A toothed cam, 15 mm wide, grips the plate in a 1 t lifting clamp and turns through 77° on this pin. The pin spans two side plates, each 11 mm thick with a 16 mm hole, whose inner faces are 30 mm apart; the cam sits midway on a 16 mm bore, with a loose spacer of 16.5 mm bore on either side. It carries 18 kN at the rated load and 36 kN at proof load, without permanent set. The clamp works outdoors and is oiled by hand, and a fitter must be able to take the pin out with a hammer and punch when the cam is worn. Yearly need: 3,000.

Bending decides this pin. Half the proof load, 18 kN, acts over 16.75 mm from mid-plate to the middle of half the cam. On a 15.8 mm shank that is 779 MPa, so I use 42CrMo4, hardened and tempered to a yield above 1,000 MPa. The shank is ground, as the cam rubs on it, and runs 0.2 mm under the bores. The finish is blackening, which adds almost nothing to the fit.

A flat head, 21 mm across and 3 mm thick, stops the pin at the front. At the back a standard 3 mm washer and a 5 mm spring pin hold it, and both come off with a punch. The cross hole is centred 58.5 mm from the head's underside: 52 mm of body, 3 of washer, 1 of end play and half the hole. The shank ends at 65 mm, which leaves 4 mm of steel beyond the hole. The ends have 0.6 mm chamfers.

CAD program (OpenSCAD, mm):

```openscad
// Cam pin.

$fn = 96;

GAP = 30;
PANEL = 11;
PLAY = 0.2;  // off each pin, for bores that are hardened after reaming
PIVOT_D = 16;
PIVOT_HEAD_D = 21;
PIVOT_HEAD_H = 3;
WASHER_T = 3;
END_PLAY = 1;
LARGE_PIN_D = 5;
OUTSIDE = GAP / 2 + PANEL;
PIVOT_L = 2 * OUTSIDE + 13;
PIVOT_CROSS = 2 * OUTSIDE + WASHER_T + END_PLAY + LARGE_PIN_D / 2;
CHAMFER = 0.6;

module pin() {
    head_r = PIVOT_HEAD_D / 2;
    pivot_r = (PIVOT_D - PLAY) / 2;
    top = PIVOT_HEAD_H + PIVOT_L;

    rotate_extrude()
        polygon([
            [0, 0],
            [head_r - CHAMFER, 0],
            [head_r, CHAMFER],
            [head_r, PIVOT_HEAD_H],
            [pivot_r, PIVOT_HEAD_H],
            [pivot_r, top - CHAMFER],
            [pivot_r - CHAMFER, top],
            [0, top]
        ]);
}

// a washer and a spring pin hold it behind the body
module cross_hole() {
    translate([0, 0, PIVOT_HEAD_H + PIVOT_CROSS])
        rotate([0, 90, 0])
            cylinder(d = LARGE_PIN_D, h = 2 * PIVOT_D, center = true);
}

difference() {
    pin();
    cross_hole();
}
```
